A ring heater, 76 mm outside, 22 mm inside and 8 mm thick, has to be held flat against the underside of a pump's boiler, and it runs at about 360 °C. This part presses it on.

From the boiler's floor, on its axis, an M6 stud points down. A 3 mm pin, 8 mm long, stands beside it, 7.5 mm off the axis. Disc springs on the stud push up on this part with 600 N, on a ring 12.5 mm wide. The heater's two leads come down on the side opposite the pin, 28 mm from the axis and 6 mm apart. The heater has nothing else to centre it, and the leads must always end up on the same side. A light bottom cover hangs from this part by two M4 screws, 25 mm either side of the axis, square to the line of pin and leads. The boiler skirt is 86.3 mm wide inside.

600 N enters near the middle and has to reach a heater 76 mm wide, so the plate is as wide as the heater and 6 mm thick. Spread evenly, that is 600 N / 4,156 mm² = 0.14 MPa on the heater.

A boss 21.6 mm wide enters the heater's 22 mm bore and centres it. It is 6 mm high, 2 mm short of the boiler floor, so the force goes through the heater only. The stud passes a 6.6 mm hole. Next to it a 3.4 mm hole takes the pin, which keeps the plate from turning.

The leads go through one 16 mm hole, 28 mm from the axis. Two M4 threads hold the cover.

At 360 °C aluminium would go soft, so I use 304. Plate and boss are turned together from bar, then drilled.

The part in FreeCAD (millimetres):

```python
"""Clamp plate."""

import FreeCAD as App
import Part
from FreeCAD import Vector

EDGE = 0.5  # chamfer of turned rims
M3_CLEAR = 3.4
M6_CLEAR = 6.6
HEATER_D = 76
CLAMP_T = 6
BOSS_D = 21.6
BOSS_H = 6
KEY_PIN_X = 7.5
LEAD_R = 28
LEAD_WAY = 16
LID_SCREWS = [(0, -25), (0, 25)]


def disc(d, z0, z1):
    return Part.makeCylinder(d / 2, z1 - z0, Vector(0, 0, z0))


def hole(d, x=0, y=0):
    return Part.makeCylinder(d / 2, CLAMP_T + BOSS_H + 2, Vector(x, y, -1))


plate = disc(HEATER_D, 0, CLAMP_T)
boss = disc(BOSS_D, CLAMP_T, CLAMP_T + BOSS_H)
rim = [e for e in boss.Edges if e.CenterOfMass.z > CLAMP_T + BOSS_H - 0.01]
boss = boss.makeChamfer(EDGE, rim)
body = plate.fuse(boss).removeSplitter()

holes = [
    hole(M6_CLEAR),
    hole(M3_CLEAR, KEY_PIN_X),
    hole(LEAD_WAY, -LEAD_R),
]
holes += [hole(4, x, y) for x, y in LID_SCREWS]

result = body.cut(holes)
Part.show(result)
```
